- Fixes a drone's lift motor on the end of a carbon arm tube.
- Datum: where the motor's upright axis meets the tube's; x outward, z up.
- Tube: 50 mm outside, 47 mm inside, ending at x 32. It has a 4.1 mm hole in its +y side at x -53.
- Motor: foot at z 33, 40 mm pilot 1.8 mm deep, four M4 threads at x ±19.3, y ±33.3, screwed from below.
- Controller plate: underside at z 28, ends at x -50.5, M4 screws at x -57, y ±15.
- End cap: flat against the part at x 50, with a plug inside it; M3 screws from both sides at x 42.
- Load: 430 N lift, and 24 N m about the motor's axis.
- The tube must not be crushed or cut. The motor must stay upright even if a screw loosens.
- Rain, vibration. 1,200 a year.

A carbon tube takes an even squeeze well and point loads badly, so the mount grips it all round. Ring, flat top and clamp ears have one section along the arm, and at 1,200 a year that section is worth an extrusion die. Pieces 112 mm long are sawn off in 6061-T6 and milled.

The ring has a wall of about 4.5 mm, which three flats milled into each side thin to 2.45 mm. Its bore is extruded about 1 mm too small and then bored to 50.1 mm, since an extrusion can't hold a 0.1 mm fit on the tube. A 2 mm slit between the ears is closed by three M4 screws. An M4 screw in the side enters the tube's hole, so the mount can't turn even if the clamp slackens.

The top carries the motor on wings 76 mm wide and 4.5 mm thick, which leave the screws open from below. Half the lift on one wing gives 215 N x 13.3 mm / 189 mm³ = 15 MPa.

Milling then tapers the wings, cuts the 40 mm pilot seat and lowers the inner end by 5 mm for the controller plate. The ring runs 18 mm past the tube to take the cap.

CAD program (build123d, mm):

```python
"""Motor mount."""

from functools import cache
from math import cos, radians, sin
from build123d import *

CLEAR = {3: 3.4, 4: 4.5, 5: 5.5, 6: 6.6, 8: 8.4}
TUBE_D = 50
TUBE_FIT = 0.1
MOUNT_X = (-62, 50)
MOUNT_R = 29.5
MOUNT_TOP = 33
MOUNT_WING = 38
WING_T = 4.5
MOUNT_STEP = -48
EAR_X, EAR_Y, EAR_Z, EAR_SCREWS, SLIT = (-38, 22), 8, -45, (-28, -8, 12), 2
MOUNT_FLATS, TWIST_X, CAP_SCREW_X = [(-44, -27), (-21, 3), (9, 34)], -53, 42
MOTOR_PCD = 77
MOTOR_TAPS = (60, 120, 240, 300)
MOTOR_PILOT, MOTOR_FOOT = 40, MOUNT_TOP - 1.8
ESC_Z = 28
ESC_FEET = [(-57, -15), (-57, 15)]
UP = (0, 0, 1)
NORTH = (0, 1, 0)
BOTH = (1, -1)
UNDER = (Align.CENTER, Align.CENTER, Align.MAX)


def at(point, out=UP):
    """A hole's mouth or a screw's seat; z points out of the work."""
    return Location(Plane(tuple(point), z_dir=tuple(out)))


def polar(r, angle):
    return r * cos(radians(angle)), r * sin(radians(angle))


def drill(mouths, d, depth):
    with Locations(*mouths):
        Cylinder(d / 2, depth, align=UNDER, mode=Mode.SUBTRACT)


def block(x, y, z, mode=Mode.ADD):
    with Locations((sum(x) / 2, sum(y) / 2, sum(z) / 2)):
        Box(abs(x[1] - x[0]), abs(y[1] - y[0]), abs(z[1] - z[0]), mode=mode)


def panel(u, v, r=0, mode=Mode.ADD):
    with Locations((sum(u) / 2, sum(v) / 2)):
        size = abs(u[1] - u[0]), abs(v[1] - v[0])
        RectangleRounded(*size, r, mode=mode) if r else Rectangle(*size, mode=mode)


def outline(points, mode=Mode.ADD):
    turn = sum(a[0] * b[1] - a[1] * b[0] for a, b in zip(points, [*points[1:], points[0]]))
    Polygon(*(points if turn > 0 else points[::-1]), align=None, mode=mode)


def cradle(r, half, top):
    """The section of a ring on the tube, with a block on its back."""
    Circle(r)
    panel((-half, half), (0, top))
    Circle((TUBE_D + TUBE_FIT) / 2, mode=Mode.SUBTRACT)


@cache
def mount_section():
    with BuildSketch() as section:
        panel((-MOUNT_WING, MOUNT_WING), (MOUNT_TOP - WING_T, MOUNT_TOP))
        panel((-EAR_Y, EAR_Y), (EAR_Z, 0), 2)
        cradle(MOUNT_R, 20, MOUNT_TOP)
    return section.sketch


MOUNT_HOLES = [polar(MOTOR_PCD / 2, a) for a in MOTOR_TAPS]
EAR_MOUTHS = [at((x, EAR_Y, EAR_Z + 6.5), NORTH) for x in EAR_SCREWS]
MOUNT_SIDE_TAPS = [(TWIST_X, 1, 4), (CAP_SCREW_X, 1, 3), (CAP_SCREW_X, -1, 3)]

x0, x1 = MOUNT_X
with BuildPart() as mount:
    extrude(Plane.YZ.offset(x0) * mount_section(), x1 - x0)
    with BuildSketch(Plane.XY.offset(MOUNT_TOP - WING_T)):
        panel(MOUNT_X, (-MOUNT_WING, MOUNT_WING))
        outline([(x, s * y) for s in BOTH for x, y in [(x0, 21), (-28, MOUNT_WING), (28, MOUNT_WING), (x1, 21)][::s]], Mode.SUBTRACT)
    extrude(amount=5, mode=Mode.SUBTRACT)
    block((x0, MOUNT_STEP), (-MOUNT_WING, MOUNT_WING), (ESC_Z, MOUNT_TOP), Mode.SUBTRACT)
    with BuildSketch(Plane.XZ):
        for span in ((x0 - 10, EAR_X[0]), (EAR_X[1], x1 + 10)):
            panel(span, (EAR_Z - 10, -MOUNT_R - 1), 6.5)
    extrude(amount=EAR_Y, both=True, mode=Mode.SUBTRACT)
    for span in MOUNT_FLATS:
        for s in BOTH:
            block(span, (s * (MOUNT_R - 2), s * MOUNT_R), (-12, 12), Mode.SUBTRACT)
    block(MOUNT_X, (-SLIT / 2, SLIT / 2), (EAR_Z, -20), Mode.SUBTRACT)
    drill(EAR_MOUTHS, 4, 2 * EAR_Y)
    drill(EAR_MOUTHS, CLEAR[4], EAR_Y)
    drill([at((x, y, MOUNT_TOP)) for x, y in MOUNT_HOLES], CLEAR[4], 5)
    drill([at((0, 0, MOUNT_TOP))], MOTOR_PILOT, MOUNT_TOP - MOTOR_FOOT + 0.2)
    drill([at((x, y, ESC_Z)) for x, y in ESC_FEET], 4, 11)
    for x, s, d in MOUNT_SIDE_TAPS:
        drill([at((x, s * MOUNT_R, 0), (0, s, 0))], d, 8)

result = mount.part
```
